- Lifts the oil that collects on a separator's floor up to a drain in its lid. Gas pressure drives it.
- Datum: the flat floor, z = 0.
- The lid's socket opens downward at z = 264. It is 6.45 mm across and 5 deep, with a 4.5 mm hole beyond. The lid is stainless steel.
- The tube's axis is 40 mm from the vessel's. A filter cap reaches out to 33 mm, and the wall begins at 48.8.
- A 0.4 mm jet further on limits the flow.
- Helium and oil at up to 24 bar, the same inside and outside the tube; about 45 °C.
- As little oil as possible should stay behind.
- 300 a year.

Pressure is equal on both sides, so strength decides nothing. Stainless 304 tube of 6.35 x 0.8 mm fits the socket and can be welded to the lid.

The free choice is the gap at the floor. Sawn to 267 mm, the tube ends 2 mm above it. The way in under the rim is then π × 4.75 × 2 = 30 mm², against 18 mm² in the bore, so the gap doesn't choke the flow. About 14 mL of oil stays on the floor.

A plain square cut is enough at both ends. The tube passes the filter cap with 3.8 mm to spare.

CAD program (CadQuery, mm):

```python
"""Dip tube. Its lower end lies on z = 0, which is 2 mm above the vessel's floor."""

import cadquery as cq

QUARTER = (6.35, 0.8, 13)
SEPARATOR_L = 270
SPIGOT = 3
DIP_L = SEPARATOR_L - SPIGOT

outside = QUARTER[0]
inside = QUARTER[0] - 2 * QUARTER[1]
height = DIP_L

result = cq.Workplane("XY").circle(outside / 2).circle(inside / 2).extrude(height)
```
